- Top skin of a robot vehicle, stepping down to a front shelf. Datum: vehicle centre, x forward, heights from the floor.
- Rests on steel at height 522: rails 30 wide along x at y = 0 and ±225; cross beams 30 wide at x = −360 and 20, with M5 threads at y = ±225.
- Joins 5052 aluminium walls, 640 apart outside, at the rear end x = −450; rear corners have radius 100.
- Front shelf: top at 455, starts at x = 242.6.
- A robot arm rises at x = 172, y = 0, inside a collar 170 across. The deck must lift and draw off backward with the arm in place.
- A 430 x 500 hatch, centred at x = −170, lies on top and carries 2,000 N; electrics below need access through it.
- 100 a year, indoors.

The deck is one 3 mm sheet of 5052-H32, laser cut and bent, so it welds to walls of the same alloy. On steel at 522 its top lies at 525.

It drops 70 mm between x = 127 and 228, with a rolled bend of radius 60 at the top and a tight fold of radius 5 at the foot. It ends at x = 242, leaving 0.6 mm to the shelf.

The arm's opening has radius 86, 1 mm clear of the collar. From the arm's axis forward its sides run straight out to the front edge, so the deck slides off backward; a closed hole would trap it.

Two openings of 340 × 185 mm give access under the hatch. They stop 5 mm short of the rails and beams, so the hatch's load passes through the sheet into steel and doesn't bend it. Four 5.5 mm holes meet the M5 threads.

CAD program (CadQuery, mm):

```python
"""Deck."""

import math
import cadquery as cq

CLEAR = {2.5: 2.9, 3: 3.4, 4: 4.5, 5: 5.5, 6: 6.6, 8: 9, 10: 11}
ARM_X = 172
BODY_L, BODY_W, BODY_R = 900, 640, 100
DECK_Z = 525
SHELF_Z = 455
DECK_T = 3
SLOPE_X, SLOPE_R = (150, 226), (60, 5)  # top and foot of the slope
ARM_HOLE_R = 86
SHELF_X, PANEL_GAP = 242, 0.6  # the shelf unscrews, over the fuses and contactors
HATCH_X = -170
GUIDE_PITCH = (380, 450)
TUBE = 30
RAIL_YS = (-225, 0, 225)
FRAME_TOP = DECK_Z - DECK_T

RAIL_L = GUIDE_PITCH[0] - TUBE

# the section of the bent sheet, with sharp corners
slope = math.atan2(DECK_Z - SHELF_Z, SLOPE_X[1] - SLOPE_X[0])
shift = DECK_T * math.tan(slope / 2)
top, foot = (SLOPE_X[0], DECK_Z), (SLOPE_X[1], SHELF_Z)
inner_top, inner_foot = (top[0] - shift, FRAME_TOP), (foot[0] - shift, SHELF_Z - DECK_T)

deck = (
    cq.Workplane("XZ", origin=(0, BODY_W / 2 + 1, 0))
    .polyline([
        (SHELF_X, SHELF_Z), foot, top, (-BODY_L / 2, DECK_Z),
        (-BODY_L / 2, FRAME_TOP), inner_top, inner_foot, (SHELF_X, SHELF_Z - DECK_T),
    ])
    .close()
    .extrude(BODY_W + 2)
)
for (x, z), radius in (
    (top, SLOPE_R[0]),
    (inner_top, SLOPE_R[0] - DECK_T),
    (foot, SLOPE_R[1]),
    (inner_foot, SLOPE_R[1] + DECK_T),
):
    deck = deck.edges("|Y").edges(cq.selectors.NearestToPointSelector((x, 0, z))).fillet(radius)

body = cq.Workplane("XY").rect(BODY_L, BODY_W).extrude(2 * DECK_Z).edges("|Z").fillet(BODY_R)
deck = deck.intersect(body)

# Round, but straight from the arm's axis to the deck's end, so that the shell draws off the arm.
arm_hole = (
    cq.Workplane("XY")
    .moveTo(SHELF_X + PANEL_GAP, -ARM_HOLE_R)
    .lineTo(ARM_X, -ARM_HOLE_R)
    .threePointArc((ARM_X - ARM_HOLE_R, 0), (ARM_X, ARM_HOLE_R))
    .lineTo(SHELF_X + PANEL_GAP, ARM_HOLE_R)
    .close()
    .extrude(2 * DECK_Z)
)
deck = deck.cut(arm_hole)

# service openings under the hatch
openings = (
    cq.Workplane("XY", origin=(HATCH_X, 0, FRAME_TOP))
    .pushPoints([(0, side * RAIL_YS[2] / 2) for side in (-1, 1)])
    .rect(RAIL_L - 10, RAIL_YS[2] - TUBE - 10)
    .extrude(DECK_T)
    .edges("|Z")
    .fillet(20)
)
guide_holes = (
    cq.Workplane("XY", origin=(HATCH_X, 0, FRAME_TOP))
    .rarray(*GUIDE_PITCH, 2, 2)
    .circle(CLEAR[5] / 2)
    .extrude(DECK_T)
)

result = deck.cut(openings).cut(guide_holes)
```
